- Where a shoulder motor's two cables leave a robot's turret, they need a sealed way out that stays on the cables when it is taken off the wall.
- Turret wall: a flat round pad 112 mm across, with a 68 mm opening at its centre.
- Cables: power, 14 mm, in an M25 x 1.5 gland; encoder, 6.5 mm, in an M16 x 1.5 gland. The glands' threads are 9 mm long, and their hexagons measure 29 and 20 mm across flats.
- The cables move only with the handling of the harness.
- Grit and oil mist outside.
- Two per arm, 200 a year.

With the glands screwed into a loose plate, the cables can be fitted and sealed in the open, and the plate then closes the wall.

The plate is a 104 mm disc, laser-cut from S235 and then tapped. The glands set its thickness. Six millimetres gives four turns of the 1.5 mm thread and needs no lock nuts behind, where a hand hardly reaches. Four millimetres would give fewer than three.

The threads still stand 3 mm out at the back, so both must lie within the 68 mm opening. I set the M25 thread 14 mm to one side of the centre and the M16 thread 18 mm to the other. Each clears the opening's edge by at least 7 mm, and the hexagons stay at least 3.7 mm apart, even corner to corner.

Four M6 screws on an 88 mm circle run through the land between opening and rim.

The glands seal the cables, but oil mist would creep through a bare metal joint between plate and wall. Before the plate is screwed down, the pad therefore gets an unbroken bead of liquid sealant round the opening, in the 6.7 mm between its edge and the screw holes. It is renewed whenever the plate has been off.

The part in CadQuery (millimetres):

```python
"""Gland plate."""

import cadquery as cq

CLEARANCE = {3: 3.4, 4: 4.5, 5: 5.5, 6: 6.6, 8: 9, 10: 11, 12: 13.5, 16: 17.5, 20: 22}  # ISO 273
PANEL_THICK = 6
ENTRY_D = 104
ENTRY_SCREWS = (6, 88, 4)  # a bead of liquid sealant runs inside them, round the wall's opening
GLAND_SPOTS = {25: 14, 16: -18}  # thread: place across the plate, from its centre

size, circle_d, count = ENTRY_SCREWS

plate = (
    cq.Workplane("XY")
    .circle(ENTRY_D / 2)
    .extrude(PANEL_THICK)
    .faces(">Z")
    .workplane(origin=(0, 0, PANEL_THICK))
    .polarArray(circle_d / 2, 180 / count, 360, count)
    .hole(CLEARANCE[size])
)

for d, x in GLAND_SPOTS.items():
    plate = plate.faces(">Z").workplane(origin=(x, 0, PANEL_THICK)).hole(d)

result = plate
```
